After winding, every stator slot of this servo motor holds one side of two coils, always of different phases on a 400 V drive. The piece wanted here closes the slot toward the rotor and keeps the two phases apart over the 300 mm stack. All radii are from the motor's axis: insulating ledges face outward at 42.3 mm with a 4 mm opening between them, the space there is 10.7 mm wide, the first wires lie at 43.4 mm, the two coils leave 3.4 mm between them along the slot's centreline, and the insulated floor is at 58.7 mm. It has to go in from one end once the coils are in place, is then varnished, and lives at up to 155 °C. The yearly need is 4,800.

One piece can do both jobs if it is a tee. Its flange is 9.6 mm wide and 0.8 mm thick. It lies on the two ledges, bridges the 4 mm opening, and ends at 43.1 mm, just short of the first wires.

The web is 1 mm thick and stands in the 3.4 mm between the coils, with 1.2 mm free on each side, so it slides in without scraping the enamel. Measured over the flange the tee is 16 mm high. Its tip reaches 58.3 mm and stops 0.3 to 0.4 mm short of the V-shaped floor, so no straight path is left between the phases except that slit, which the varnish can fill.

The section is the same all along, so I have it extruded in PPSU, which is good for 180 °C, and saw it to 300 mm. Two loose strips would need less tooling but twice the handling, and the separator could lean over.

The model, in CadQuery:

```python
"""Slot wedge. x runs outward from the face of the ledges, 42.3 mm from the motor's axis; z runs along the stack."""

import cadquery as cq

STACK_L = 300
WEDGE = (0.8, 9.6)
WEDGE_WEB = (16, 1)


def wedge_outline():
    """A tee: its flange shuts the slot's mouth, and its web parts the two phases."""
    side = [(0, WEDGE[1] / 2), (WEDGE[0], WEDGE[1] / 2), (WEDGE[0], WEDGE_WEB[1] / 2), (WEDGE_WEB[0], WEDGE_WEB[1] / 2)]
    return [(x, -y) for x, y in side] + side[::-1]


wedge = cq.Workplane("XY").polyline(wedge_outline()).close().extrude(STACK_L)

result = wedge
```
